Please close off the ends of the two lid shafts on the vacuum packer, four places, 2400 pieces a year.

Each shaft end is 20 mm in diameter and carries a lever 12 mm thick, pushed against a shoulder. The shaft ends 0.5 mm below the lever's outer face and has an M6 thread, 14 mm deep, in its centre. The lever's hub is a flat 42 mm wide. It is split across the shaft with a 1 mm gap, and a 6 mm key lies in it, flush with the outer face.

The piece must keep lever and key from creeping outward when someone pushes the lid lengthwise with 60 N. It also hides the split and the key. Sleeves and cloths brush past it all day, and meat juice gets on it.

One round cap under a central M6 screw does both jobs. Because the shaft stops 0.5 mm short, the cap bears on the lever and clamps it against its shoulder instead of bottoming on the shaft.

Its diameter of 38 mm covers bore, key and most of the split, and stays 2 mm inside the hub's edges. The outer face is a 30 mm radius dome that falls to a 1.5 mm rim, so cloths slide over it.

The cap is 7 mm high at the middle. A recess 13 mm wide and 3 mm deep takes a 12 mm pan head, which then stands only 1.6 mm out. Below it, 4 mm of metal carries the screw. With an M6 × 16, 11.5 mm of thread is engaged in the shaft.

It is turned from 304 bar in one chucking, parted off, faced on the back and polished.

CAD program (OpenSCAD, mm):

```openscad
// Shaft cap.

$fn = 96;

CAP_D = 38;
CAP_H = 7;
CAP_SEAT = 4;
CAP_RIM = 1.5;
CAP_RECESS_D = 13;
CAP_DOME_R = 30;
CLEARANCE_M6 = 6.6;  // ISO 273

recess = CAP_RECESS_D / 2;
hole = CLEARANCE_M6 / 2;

// Points of the shorter arc from a to b, counterclockwise, without its ends
function arc_points(a, b, r, steps = 24) =
    let (
        chord = b - a,
        len = norm(chord),
        outward = [chord.y, -chord.x] / len,
        centre = (a + b) / 2 - outward * sqrt(r * r - len * len / 4),
        start = atan2(a.y - centre.y, a.x - centre.x),
        sweep = 2 * asin(len / (2 * r))
    )
    [for (i = [1 : steps - 1])
        let (t = start + sweep * i / steps)
        centre + r * [cos(t), sin(t)]];

module profile() {
    top = [recess + 0.5, CAP_H];
    rim = [CAP_D / 2, CAP_RIM];
    polygon(concat(
        [
            top,
            [recess, CAP_H],
            [recess, CAP_SEAT],
            [hole, CAP_SEAT],
            [hole, 0],
            [CAP_D / 2, 0],
            rim
        ],
        arc_points(rim, top, CAP_DOME_R)
    ));
}

rotate_extrude() profile();
```
